Each foot of a 4.5 kg walking robot hangs from its ankle by two of these, one in front and one behind, facing each other. One bolts to the ankle servo's horn, the other to an idler with the same pattern.

Datum: the roll axis, in the horn's face; z up, y toward the ankle. The horn is 28 mm across, with eight M2.5 threads on a 22 mm circle and a 10 mm boss that stands 2 mm proud. The top of the sole is at z -38. Its M2.5 screws come up from below at x ±9, y 8 and 16, and may not stand out above this part.

The servo can put 5.5 N m about the roll axis through one of them. Standing on the toes pushes up with 84 N at the front one's sole screws. The ankle rolls 35° each way and dips to 29 mm below the axis. The robot plays on artificial grass indoors. We need sixteen a year.

An upright face and a level foot make an angle bracket: 2.5 mm 5052, laser-cut and folded once at an inside radius of 2.5 mm. The foot turns in under the ankle, where its top, 35.5 mm below the axis, clears the rolling joint by more than 6 mm.

The web is 28 mm wide, the same as the horn, and carries all eight screw holes. A 14 x 10 mm window lightens it and leaves two 7 mm legs. Roll torque loads these with 5500/21 = 262 N, or 15 MPa. Toe standing bends the web out of its plane: 84 N x 13.25 mm over 14.6 mm³ gives 76 MPa. Roll torque at stall does so too, and is worse: it pulls at the sole screws of one side with 5500/18 = 306 N, and the nearer of them sits 9.25 mm from the middle of the web. The sole holds the foot flat, so the foot beside that screw's hole (12 mm³) and the leg (7.3 mm³) share the bending: 306 N x 9.25 mm over 19.3 mm³ gives 147 MPa, or 162 MPa with the leg's 15 MPa. 5052-H32 yields near 190 MPa, so the part holds by a factor of only 1.17, and only while all four sole screws are tight.

The foot is tapped M2.5 through its full thickness, so nothing projects on top. These four holes are drilled and tapped after folding, which keeps their distance from the horn face true.

CAD program (build123d, mm):

```python
"""Ankle cheek."""

import math
from collections import namedtuple
from functools import cache
from build123d import *

ANKLE_Z = 55
Servo = namedtuple("Servo", "width length nose cap lug core row stations tail_row tail_station horn circle screw boss")
MEDIUM = Servo(width=40.2, length=61.1, nose=13, cap=20.5, lug=17, core=14.4, row=17.3, stations=(4, -18, -40), tail_row=11, tail_station=-45.3, horn=28, circle=22, screw=2.5, boss=10)
PLATE = 2.5
SHEET = 2
M25 = 2.5
CHEEK_R = 15
SOLE_T = 4
CLEAT_L = 13
SOLE_TOP = CLEAT_L + SOLE_T
ANKLE_W, ANKLE_FOOT, ANKLE_WINDOW, ANKLE_WINDOW_Z = 28, 23, (14, 10), -22
ANKLE_ROWS = (8, 16)
ANKLE_SCREWS = [(x, y) for x in (-9, 9) for y in ANKLE_ROWS]
Y = Vector(0, 1, 0)
Z = Vector(0, 0, 1)
CUT = Mode.SUBTRACT
DOWN = (Align.CENTER, Align.CENTER, Align.MAX)


def ring(s, picks=range(8)):
    """The screws of a horn."""
    return [(s.circle / 2 * math.cos(k * math.pi / 4), s.circle / 2 * math.sin(k * math.pi / 4)) for k in picks]


def front(y):
    """A plane that shows x and z, at y; it faces forward."""
    return Plane.XZ.offset(-y)


def holes(points, d):
    with Locations(*points):
        Circle(d / 2, mode=CUT)


def windows(spots, r=3.5):
    for x, y, w, h in spots:
        with Locations((x, y)):
            RectangleRounded(w, h, r, mode=CUT)


def horn_holes(s, at=(0, 0), picks=range(8)):
    holes([at], s.boss + 0.2)
    holes([(at[0] + x, at[1] + y) for x, y in ring(s, picks)], s.screw + 0.2)


def drill(plane, points, d, depth, mode=CUT):
    """Round holes (or bosses) that go from the plane into what lies behind it."""
    with Locations(*[plane.location * Pos(x, y) for x, y in points]):
        Cylinder(d / 2, depth, align=DOWN, mode=mode)


def fold(root, out, up, width, height=0, t=SHEET):
    """A square bend of inside radius t. It leaves the sheet's inner face at root along out, and turns toward up; with height, its flange too."""
    with BuildSketch(Plane(root, x_dir=out, z_dir=out.cross(up))) as section:
        with Locations((0, t)):
            Circle(2 * t)
            Circle(t, mode=CUT)
            Rectangle(2 * t, 2 * t, align=(Align.MIN, Align.MAX), mode=Mode.INTERSECT)
        if height:
            with Locations((t, t)):
                Rectangle(t, height - t, align=Align.MIN)
    extrude(section.sketch, width / 2, both=True)


@cache
def make_ankle_cheek():
    """The origin is on the roll axis, in the face that bears on horn or idler; the foot points along +y."""
    sole = SOLE_TOP - ANKLE_Z
    with BuildPart() as part:
        with BuildSketch(front(0)) as face:
            with Locations((0, sole + 2 * PLATE)):
                Rectangle(ANKLE_W, CHEEK_R - sole - 2 * PLATE, align=(Align.CENTER, Align.MIN))
            fillet([v for v in face.vertices() if v.Y > 0], 12)
            horn_holes(MEDIUM)
            windows([(0, ANKLE_WINDOW_Z, *ANKLE_WINDOW)], 1.5)
        extrude(amount=PLATE)
        fold((0, 0, sole + 2 * PLATE), -Z, Y, ANKLE_W, ANKLE_FOOT - PLATE, PLATE)
        drill(Plane.XY.offset(sole + PLATE), ANKLE_SCREWS, M25, PLATE)
    return part.part


result = make_ankle_cheek()
```
